This housing carries one end of a winch's shaft and covers its clutch. Stations run outward from the drum's middle, heights from the shaft's axis. A 72 mm bushing, from 328.7 to 392.2, loads it with 62 kN. The bushing is greased from below, through a 1/8 NPT nipple at 384.2. The drum's 308 mm flange ends at 212, and a 222 mm boss on it at 221; inside, a 222 mm clutch flange turns.

Feet bolt to both sides, 156.9 mm from the axis, with 3/4-10 screws at 266.1 and 335.9 that reach 27 mm in. A yoke hangs on two 1/2-13 screws at station 271.6, height 52; its arms lie 86 to 100 mm from the middle.

The yoke's 15.4 mm lever passes out through the top, leaning from 14° outward to 5° inward; the housing must stop it at both ends. A latch plate, 106 × 78 mm, lies on top at height 157, centred at 295, with 5/16-18 screws 80 × 54 mm apart. A 22 mm handle nose reaches 10.5 mm below that height. A rubber boot hooks 2 mm under the plate's edges. Outdoors; 300 yearly.

A round shell with pads on three sides is a casting. I choose sand-cast aluminium A356 for its mass, with 1.5° draft, machined on pads and bore, then painted.

The shell's radius is 152 mm. Its wall grows from 7 mm at the open end to 14 mm at the back, so that it freezes toward the risers there, and they can feed it. A 95 mm hub leaves 11.5 mm round the bushing.

The frame screws go into 29 mm of thread, backed by bosses inside. That gives 1.4 screw diameters of engagement, which soft aluminium needs. The pivot screws run through 48 mm of threaded boss, which ends 2 mm from the yoke's arms, so that they project only a short way as pivots.

In the top, a 20 mm slot passes the lever, and its ends are the stops. A well 28 mm wide and 12 mm deep takes the handle's nose.

CAD program (CadQuery, mm):

```python
"""Clutch housing. The shaft's axis is x, with 0 at the drum's middle; stations count toward -x, and heights along z."""

import cadquery as cq
from math import cos, radians, sin, tan

IN = 25.4
UNC_516 = (7.94, IN / 18, 6.6, 8.7)
UNC_12 = (12.7, IN / 13, 10.8, 13)
UNC_34 = (19.05, IN / 10, 16.5, 20.5)
NPT_18 = (10, IN / 27, 8.9)
PLAY = 0.1
STOCK, DRAFT, BLEND = 3, 1.5, 3  # castings: machining stock, draft, fillets
PAD_Y = 156.9
BOLT_MID, BOLT_PITCH = 301, 2.75 * IN
BOLT_X = (BOLT_MID - BOLT_PITCH / 2, BOLT_MID + BOLT_PITCH / 2)
HOUSING_R, RIM_X, HUB_D = 152, 217, 95
PAD_X, PAD_H, PAD_IN, PAD_TOP = (240, 356), 70, 128, 157
DRUM_END = 221
CORE_D = 66
SHAFT_D = 60
BUSH_D = 72
BUSH_L = 63.5
OILWAY_AT = 8
ROOM_R = 143
CLUTCH_FLANGE_T = 13
RING_L = 62
RING_GAP = 18.3
FORK_AT = 25
PLATE_T = 4.76
CLIP_T = 2
SPACER_T, HUB_GAP = 5, 2.5  # the gap to the housing takes up the frame screws' play
CLUTCH_L = CLUTCH_FLANGE_T + RING_L + RING_GAP
RING_X, PLATE_X = -DRUM_END - CLUTCH_FLANGE_T, -DRUM_END - CLUTCH_L
CLIP_X = PLATE_X - PLATE_T - SPACER_T - PLAY - CLIP_T
BUSH_X = CLIP_X - HUB_GAP
CLUTCH_END = BUSH_X - BUSH_L
CLUTCH_BACK, CLUTCH_PARTING, CLUTCH_WALL, STEP_Y, STEP_Z = -372, -298, 10, 150, 69
CLUTCH_TAPER = 7  # inside, the wall thickens toward the back, where the risers stand
PIVOT_Z, LEAN, SWING = 52, 14, 19
PIVOT_X = RING_X - FORK_AT - PIVOT_Z * sin(radians(LEAN))
YOKE_IN = 86
YOKE_ARM = 14
PIVOT_BOSS_D, PIVOT_BOSS_Y, SLOT_W, WELL_D, WELL_DEPTH = 28, YOKE_IN + YOKE_ARM + 2, 20, 28, 12
LATCH_X = -295
LATCH_L = 106
LATCH_W = 78
LATCH_LIP = 3
LATCH_HOLES = (80, 54)
STEM_D = 15.5
LATCH_SCREWS = [(i * LATCH_HOLES[0] / 2, j * LATCH_HOLES[1] / 2) for i in (-1, 1) for j in (-1, 1)]
SIDES = (-1, 1)


def on_drum(x):
    """A place on the drum's axis; its z points along x."""
    return cq.Location(cq.Plane((x, 0, 0), (0, 1, 0), (1, 0, 0)))


def on_side(x, y, z, way):
    """A place whose z points along y."""
    return cq.Location(cq.Plane((x, y, z), (1, 0, 0), (0, way, 0)))


def lever_x(z, swung):
    """Where the lever's axis passes the height z."""
    return PIVOT_X + (z - PIVOT_Z) * tan(radians(swung - LEAN))


NIPPLE = cq.Location((CLUTCH_END + OILWAY_AT, 0, -HUB_D / 2), (1, 0, 0), 180)
WELL_X = [lever_x(PAD_TOP, swung) for swung in (0, SWING)]
SLOT_X = [lever_x(PAD_TOP - WELL_DEPTH, s) + k * (STEM_D / 2 / cos(radians(s - LEAN)) + 0.03) for s, k in ((0, -1), (SWING, 1))]


def spin(points, places):
    """Revolves a half section of (radius, height) or (radius, height, fillet) about z, at the given places."""
    corners = [cq.Vector(p[0], 0, p[1]) for p in points]
    section = cq.Face.makeFromWires(cq.Wire.makePolygon(corners, close=True))
    for corner, p in zip(corners, points):
        if len(p) == 3:
            vertex = min(section.Vertices(), key=lambda v: (v.Center() - corner).Length)
            section = section.fillet2D(p[2], [vertex])
    body = (
        cq.Workplane("XZ")
        .newObject([section.outerWire()])
        .toPending()
        .revolve(360, (0, 0, 0), (0, 1, 0))
        .val()
    )
    return cq.Workplane("XY").newObject([body.moved(place) for place in places])


def rod(d, z0, z1, places):
    return spin([(0, z0), (d / 2, z0), (d / 2, z1), (0, z1)], places)


def pad(parting, ends, y, z):
    """A cast block between two y and two z, drafted from the parting toward both its ends in x."""
    section = cq.Sketch().rect(abs(y[1] - y[0]), z[1] - z[0]).vertices().fillet(2)
    root = cq.Workplane("YZ", origin=(parting, sum(y) / 2, sum(z) / 2)).placeSketch(section)
    first, second = [root.extrude(x - parting, combine=False, taper=DRAFT) for x in ends]
    return first.union(second)


def lean_in(length):
    return abs(length) * tan(radians(DRAFT))


def clutch_housing_form():
    """The outside as cast. It parts across its middle."""
    radius = lambda x: HOUSING_R - lean_in(x - CLUTCH_PARTING)
    hub_x, ends = CLUTCH_END - 1, [-x for x in PAD_X]
    form = spin(
        [(0, hub_x), (HUB_D / 2 - 0.3, hub_x, 2), (HUB_D / 2 + 0.3, CLUTCH_BACK, BLEND), (radius(CLUTCH_BACK), CLUTCH_BACK, 5),
         (HOUSING_R, CLUTCH_PARTING), (radius(-RIM_X), -RIM_X, 2), (0, -RIM_X)],
        [on_drum(0)],
    )
    for side in SIDES:
        form = form.union(pad(CLUTCH_PARTING, ends, (side * PAD_IN, side * (PAD_Y + STOCK + 0.5)), (-PAD_H / 2, PAD_H / 2)))
        form = form.union(pad(CLUTCH_PARTING, ends, (side * PAD_IN, side * (STEP_Y + STOCK + 0.5)), (0, STEP_Z)))
    half = LATCH_W / 2 - LATCH_LIP
    latch_ends = [LATCH_X + s * (LATCH_L / 2 - LATCH_LIP) for s in SIDES]
    return form.union(pad(CLUTCH_PARTING, latch_ends, (-half, half), (PAD_IN, PAD_TOP + STOCK + 0.5)))


def clutch_housing_room():
    inner, back = ROOM_R, CLUTCH_BACK + CLUTCH_WALL
    room = spin(
        [(0, CLUTCH_END - 1), (CORE_D / 2, CLUTCH_END - 1), (CORE_D / 2, BUSH_X + STOCK), (HUB_D / 2, BUSH_X + STOCK, 2), (HUB_D / 2 + 1, back, 6),
         (inner - CLUTCH_TAPER, back, 8), (inner, -RIM_X), (0, -RIM_X)],
        [on_drum(0)],
    )
    bolt_bosses = spin(
        [(0, 0), (UNC_34[0], 0, 3), (UNC_34[0] + 2, 20), (0, 20)],
        [on_side(-x, s * PAD_IN, 0, s) for s in SIDES for x in BOLT_X],
    )
    pivot_bosses = spin(
        [(0, 0), (PIVOT_BOSS_D / 2 - 1, 0, 2), (PIVOT_BOSS_D / 2, 40), (0, 40)],
        [on_side(PIVOT_X, s * PIVOT_BOSS_Y, PIVOT_Z, s) for s in SIDES],
    )
    return room.cut(bolt_bosses).cut(pivot_bosses)


housing = (
    clutch_housing_form()
    .cut(clutch_housing_room())
    .cut(rod(HUB_D + 5, BUSH_X, BUSH_X + 10, [on_drum(0)]))
    .cut(rod(BUSH_D, CLUTCH_END - 10, BUSH_X, [on_drum(0)]))
    .intersect(cq.Workplane("XY", origin=(CLUTCH_PARTING, 0, 0)).box(400, 2 * PAD_Y, 2 * PAD_TOP))
)
for side in SIDES:
    step = cq.Workplane("XY", origin=(CLUTCH_PARTING, side * (STEP_Y + 10), PAD_H)).box(-CLUTCH_BACK / 2, 20, PAD_H)
    housing = (
        housing.cut(step)
        .cut(rod(UNC_34[0], PAD_IN - PAD_Y, 0, [on_side(-x, side * PAD_Y, 0, side) for x in BOLT_X]))
        .cut(rod(UNC_12[0], YOKE_IN - STEP_Y, 0, [on_side(PIVOT_X, side * STEP_Y, PIVOT_Z, side)]))
    )

# the slot's ends stop the lever
slot = (
    cq.Workplane("XY", origin=(sum(SLOT_X) / 2, 0, PAD_TOP))
    .slot2D(SLOT_X[1] - SLOT_X[0], SLOT_W)
    .extrude(PAD_IN - PAD_TOP)
)
# room for the latched handle
well = (
    cq.Workplane("XY", origin=(sum(WELL_X) / 2, 0, PAD_TOP))
    .slot2D(WELL_X[1] - WELL_X[0] + WELL_D, WELL_D)
    .extrude(-WELL_DEPTH)
)
latch_screws = (
    cq.Workplane("XY", origin=(LATCH_X, 0, PAD_TOP))
    .pushPoints(LATCH_SCREWS)
    .circle(UNC_516[0] / 2)
    .extrude(PAD_IN - PAD_TOP)
)
housing = (
    housing.cut(slot)
    .cut(well)
    .cut(latch_screws)
    .cut(rod(NPT_18[0], (SHAFT_D - HUB_D) / 2, 2, [NIPPLE]))
)

result = housing
```
